Grip is what steers this robot vacuum: a driven wheel must hold the floor while rolling and break away when the robot is blocked. Design the tread piece for its acetal wheels.

The rim is 14 mm across. It runs from a flange of 15.6 mm, 1.5 mm inboard of the wheel's centre plane, to an open edge 2.2 mm outboard. Fitted, the wheel should measure 18 to 19 mm across. The pair swivels about a vertical axis 11 mm inboard of the centre plane, inside a transit cap with a bore of 31.8 mm.

Each wheel carries 0.55 N and must hold at least 0.14 N of pull on dusty tile, wood and laminate. No glue, please: the contract maker fits it by hand. 200,000 a year.

Without glue, stretch has to hold the tyre. The bore is moulded at 13.3 mm, so the 14 mm rim stretches it by 5 %. That calls for an elastic material, and TPE can be injection moulded on the same machines as the other plastics, without curing.

The outside is moulded at 18 mm. Fitted, the tread moves out to about 18.5 mm, within the range allowed. The width of 3.7 mm fills the rim from flange to edge.

The outer corner is bevelled by 0.6 mm. On the fitted tyre, a square corner would sweep a radius of √(9.25² + 13.2²) = 16.1 mm about the swivel and rub in the cap's 15.9 mm.

Twenty grooves, 0.8 mm wide and 0.4 mm deep, cross the tread and give dust somewhere to go. A pull of 0.14 N under 0.55 N needs a friction of only 0.25, but dusty floors should be tried.

The part in build123d (millimetres):

```python
"""Tyre."""

from build123d import *

TYRE_D, TYRE_W, WHEEL_D, TREAD_GROOVES, TYRE_STRETCH = 18, 4.4, 14, 20, 0.7
CUT = Mode.SUBTRACT


def revolved(*profile):
    with BuildPart() as feature:
        with BuildSketch(Plane.XZ) as section:
            with BuildLine():
                Polyline(*[corner[:2] for corner in profile], close=True)
            make_face()
            for r, height, radius in [corner for corner in profile if len(corner) == 3]:
                fillet(section.vertices().sort_by_distance((r, height, 0))[0], radius)
        revolve(axis=Axis.Z)
    return feature.part


def turned(*profile, mode=Mode.ADD):
    """A revolve about z through (radius, height) corners; a third number rounds that corner."""
    add(revolved(*profile), mode=mode)


r, half, inner = TYRE_D / 2, TYRE_W / 2, (WHEEL_D - TYRE_STRETCH) / 2  # stretched on
with BuildPart() as tyre:
    turned((inner, 0.7 - half), (r, 0.7 - half), (r, half - 0.6), (r - 0.6, half), (inner, half))
    with PolarLocations(r, TREAD_GROOVES, start_angle=180 / TREAD_GROOVES):
        Cylinder(0.4, TYRE_W + 1, mode=CUT)

result = tyre.part
```
